A small servo motor needs the sheet for its wound core. All sizes are about the shaft's axis.
1. The pack is 34 mm long, of 68 sheets baked together by their own bonding varnish before winding, and is shrunk into an aluminium bore of 55 JS6. It must stay tight at 110 °C.
2. Inside turns a ten-pole rotor of 35.2 mm diameter, with a running gap of 0.4 mm. It gives a crest of about 1 T in the gap, at 250 Hz.
3. Twelve coils, one to a tooth, have 50 turns of wire 0.566 mm over the enamel. A 0.2 mm liner lies in each slot.
4. The winding nozzle needs 2.5 mm of free width, more than a closed slot can offer.
5. An insulator on each tooth's end locates by a 1.1 mm peg on a 52.2 mm circle.
6. Peak torque is 3.81 N m.
7. We need 3.4 million sheets a year.

Millions of flat sheets call for a progressive die and 0.5 mm electrical steel. M400-50A suits 250 Hz at modest cost.

The nozzle does not fit a closed slot, so the ring is a chain. Behind eleven slots the yoke is lanced up to a 0.6 mm hole, which leaves a hinge of about 0.5 mm at the rim. The twelfth joint is cut right through and is welded after winding. Opened out, the teeth give the nozzle its room; closed, the slot mouths are only 2 mm wide.

Teeth are 4.2 mm wide. A 1 T crest over an 11.3 mm pole pitch puts 0.64 x 11.3 x 0.97 / 4.2 = 1.7 T in them. The yoke carries half that flux and is 2.2 mm deep at the joints, less the hole. That is 3.5 / 2.2 = 1.6 T in the full depth, but 3.5 / 1.6 = 2.2 T beside the hole, where the steel saturates at about 2 T. It does so over 0.6 mm only, which costs no more than 0.08 mm of extra air gap would, beside 3.1 mm of magnet, band and gap.

The rim is 55.09 mm, 0.09 mm over its seat, because a hot aluminium bore gives up about 0.05 mm. Twelve joints punched only 0.02 mm open could close under the bore's squeeze and take 12 x 0.02 / 3.14 = 0.08 mm of that 0.09 mm, and the hot pack could come loose. The die therefore removes no metal there: it shears each joint, and its next station presses the sheet flat again. The rim is measured with all twelve pressed shut, and is 55.09 mm then. The program shows each joint as a slit 0.02 mm wide, because a cut without width can't be drawn; the die is not made to that width. Twelve 1.2 mm holes take the insulators' pegs.

The part in FreeCAD (millimetres):

```python
"""Stator lamination. Twelve teeth on eleven hinges at the rim; the last joint is cut right through, and is laser-welded along the wound stack."""

import math
import FreeCAD as App
import Part
from FreeCAD import Vector

SLOTS = 12
SHEET_T = 0.5
STATOR_D, STATOR_BORE = 55, 36
SHRINK_FIT = 0.09  # a housing at 110 C gives up half of it
TOOTH_W = 4.2
SHOE, SLOT_BACK = 18.9, 24.5  # along a tooth, from the axis
MOUTH_W, MOUTH_END = 2, 18.6
SLOT_R = 0.5
JOINT_W, HINGE_CIRCLE, HINGE_HOLE = 0.02, 53.4, 0.6  # behind eleven slots the yoke is lanced up to a hole beside the hinge; the slit is drawn 0.02 wide only to show it: the die shears it, removes no metal and presses it flat, and the rim is measured with the joints shut
PEG_CIRCLE = 52.2
PEG_HOLE = 1.2
HALF_PITCH = 180 / SLOTS

ORIGIN, Z = Vector(0, 0, 0), Vector(0, 0, 1)


def swung(point, degrees):
    """A point turned about the origin."""
    turned = App.Rotation(Z, degrees).multVec(Vector(*point))
    return turned.x, turned.y


JOINTS = [HALF_PITCH * (2 * k + 1) for k in range(SLOTS)]


def slot_wall():
    """A slot's corners from one side of its mouth round to the other; the slot lies along +X."""
    side = [(MOUTH_END, -MOUTH_W / 2), swung((SHOE, TOOTH_W / 2, 0), -HALF_PITCH), swung((SLOT_BACK, TOOTH_W / 2, 0), -HALF_PITCH)]
    return [*side, (SLOT_BACK / math.cos(math.radians(HALF_PITCH)), 0), *[(x, -y) for x, y in side[::-1]]]


def slot_cutter():
    inside = STATOR_BORE / 2 - 1
    corners = [(inside, -MOUTH_W / 2), *slot_wall(), (inside, MOUTH_W / 2)]
    points = [Vector(x, y, 0) for x, y in corners]
    slot = Part.Face(Part.makePolygon(points + points[:1])).extrude(Z * SHEET_T)
    upright = [e for e in slot.Edges
               if e.BoundBox.ZLength > SHEET_T / 2 and e.CenterOfMass.x > MOUTH_END - 0.1]
    return slot.makeFillet(SLOT_R, upright)


def toothed_ring(outer, inner):
    """Yoke and teeth; the first tooth lies along +X."""
    ring = Part.makeCylinder(outer / 2, SHEET_T).cut(Part.makeCylinder(inner / 2, SHEET_T))
    # the seams lie in the last joint, where they are cut away
    ring = ring.rotated(ORIGIN, Z, JOINTS[-1])
    slot = slot_cutter()
    return ring.cut([slot.rotated(ORIGIN, Z, a) for a in JOINTS])


lamination = toothed_ring(STATOR_D + SHRINK_FIT, STATOR_BORE)

peg_hole = Part.makeCylinder(PEG_HOLE / 2, SHEET_T, Vector(PEG_CIRCLE / 2, 0, 0))
cutters = [peg_hole.rotated(ORIGIN, Z, 2 * HALF_PITCH * k) for k in range(SLOTS)]

hinge = Vector(HINGE_CIRCLE / 2, 0, 0)
# the hole's seam faces the axis, inside the slit
hinge_hole = Part.makeCylinder(HINGE_HOLE / 2, SHEET_T, hinge).rotated(hinge, Z, 180)
slit = Part.makeBox(TOOTH_W, JOINT_W, SHEET_T, hinge - Vector(TOOTH_W, JOINT_W / 2, 0))
for a in JOINTS[:-1]:
    cutters += [hinge_hole.rotated(ORIGIN, Z, a), slit.rotated(ORIGIN, Z, a)]

last_joint = Part.makeBox(TOOTH_W, JOINT_W, SHEET_T, hinge - Vector(TOOTH_W / 2, JOINT_W / 2, 0))
cutters.append(last_joint.rotated(ORIGIN, Z, JOINTS[-1]))

result = lamination.cut(cutters).Solids[0]
Part.show(result)
```
